A gas spring holds up the steering tiller of a walk-behind machine. I need one stud that serves both its ends. All distances are from the tiller's middle plane.

The spring's eyes are 6 mm wide with an 8.1 mm bore, centred 42 mm out, and push with 500 N. Each is kept on by a DIN 6799 clip, size 6, 0.7 mm thick.

At the lower end the stud spans two lugs, each 8 mm thick, with inner faces 22.5 mm out on either side and 12.3 mm holes. There the tiller also comes to rest on it, with up to 3 kN at the middle plane. At the upper end it passes through the tiller's 40 mm tube, in 12.1 mm holes.

It lives outdoors. We need 300 a year.

Two diameters do the whole job: 12 mm for the lugs and tube, 8 mm for the spring's eye. The stud is turned from S355 bar, which can be welded into both neighbours and painted with them. Only the thin end is masked, from the shoulder outward, and greased instead: a 0.06 mm coat would make it 8.12 mm, too thick for the eye's 8.1 mm bore, and leave 0.68 mm of groove for the 0.7 mm clip.

The tiller's stop decides the thick part. Taken as a simple beam over the 45 mm between the lugs, 3 kN gives 34 N m, or 199 MPa in 12 mm bar. The spring is milder: 500 N at 22 mm from the tube's side gives 65 MPa.

The shoulder lies 38.8 mm from the middle plane, 0.2 mm short of the eye. The clip groove starts at 45.3 mm and is 0.8 mm wide, so the eye turns freely between shoulder and clip. The groove's floor is 6 mm across, to suit the clip.

At the back the stud ends 33.5 mm out, 3 mm past the far lug, which leaves an edge to weld round.

The model, in FreeCAD:

```python
"""Spring stud. z = 0 is the tiller's middle plane; the thin end takes a gas spring's eye and a DIN 6799 clip."""

import FreeCAD as App
import Part
from FreeCAD import Vector

HUB_W = 45
LUG_T = 8
STUD_D = 12
GAS_Y = 42


def profile(*points):
    """Half the section of a turned piece: (radius, z)."""
    corners = [Vector(x, 0, z) for x, z in points]
    return Part.Face(Part.makePolygon(corners + corners[:1]))


r, back, shoulder, groove = STUD_D / 2, -HUB_W / 2 - LUG_T - 3, GAS_Y - 3.2, GAS_Y + 3.3
stud = profile(
    (0, back), (r - 0.5, back), (r, back + 0.5), (r, shoulder), (4, shoulder), (4, groove),
    (3, groove), (3, groove + 0.8), (4, groove + 0.8), (4, groove + 2.5), (3.5, groove + 3), (0, groove + 3),
).revolve(Vector(0, 0, 0), Vector(0, 0, 1), 360)

result = stud
Part.show(result)
```
